A small electric street vehicle has its rear axle bolted rigidly under two chassis rails. This part fills the gap between a rail and the axle's pad.

Datum: the middle of the rail's underside, straight above the wheel axis.
- The rail is 40 mm wide box section with 3 mm walls, and runs lengthwise.
- The axle's pad is level, 60 mm below the datum, 112 mm long and 56 mm wide.
- Two M10 bolts come up through the pad, 42 mm ahead of and behind the datum. Their lock nuts must be reachable with a spanner.
- Static load is 2.7 kN, three times that in a bump.
- Driving torque adds a reaction of 235 N m about the wheel axis.
- It lives in road spray and salt.
- 200 are needed a year.

The part is a 60 mm spacer that must also leave room for two nuts. A 120 mm length of 60 x 60 x 5 box section does both: it fills the gap exactly, and its open ends let a spanner in to the nuts on its lower wall. It is sawn, gets two 11 mm holes in that wall only, and is welded to the rail and powder coated.

Being 20 mm wider than the rail, it stands out 10 mm on each side. The outer 7.5 mm of that is its rounded corner; the 2.5 mm left flat, and the groove under the rail's own rounded corner, take the weld. The price is that its upper wall bends. In a bump 4.05 kN goes down each side wall, about 9 mm outboard of the rail's wall: 36 N m on a section of 120 x 5²/6 = 500 mm³, or 73 MPa. S235 carries that.

The driving torque pulls on one bolt with 235 / 0.084 = 2.8 kN, about half of which the vehicle's weight cancels. The 120 mm length covers the whole pad.

The model, in CadQuery:

```python
"""Axle seat. The origin is the middle of the tube, 30 mm below the middle of the rail's underside; x runs along the rail and z up."""

import cadquery as cq

SEAT = (60, 60, 5)
TUBE_CORNER = 1.5  # outside radius, in walls
AXLE_BOLT_X = 42


def box_tube(stock, start, end, bottom=()):
    """A length of box section along x, with holes (x, diameter) in its bottom."""
    w, h, wall = stock
    length = end - start
    corner = TUBE_CORNER * wall
    section = cq.Workplane("YZ", origin=(start, 0, 0))
    skin = section.rect(w, h).extrude(length).edges("|X").fillet(corner)
    bore = section.rect(w - 2 * wall, h - 2 * wall).extrude(length).edges("|X").fillet(corner - wall)
    tube = skin.cut(bore)
    for x, d in bottom:
        tube = tube.cut(cq.Workplane("XY", origin=(x, 0, -h / 2)).circle(d / 2).extrude(2 * wall, both=True))
    return tube


def make_axle_seat():
    return box_tube(SEAT, -60, 60, bottom=[(k * AXLE_BOLT_X, 11) for k in (-1, 1)])


result = make_axle_seat()
```
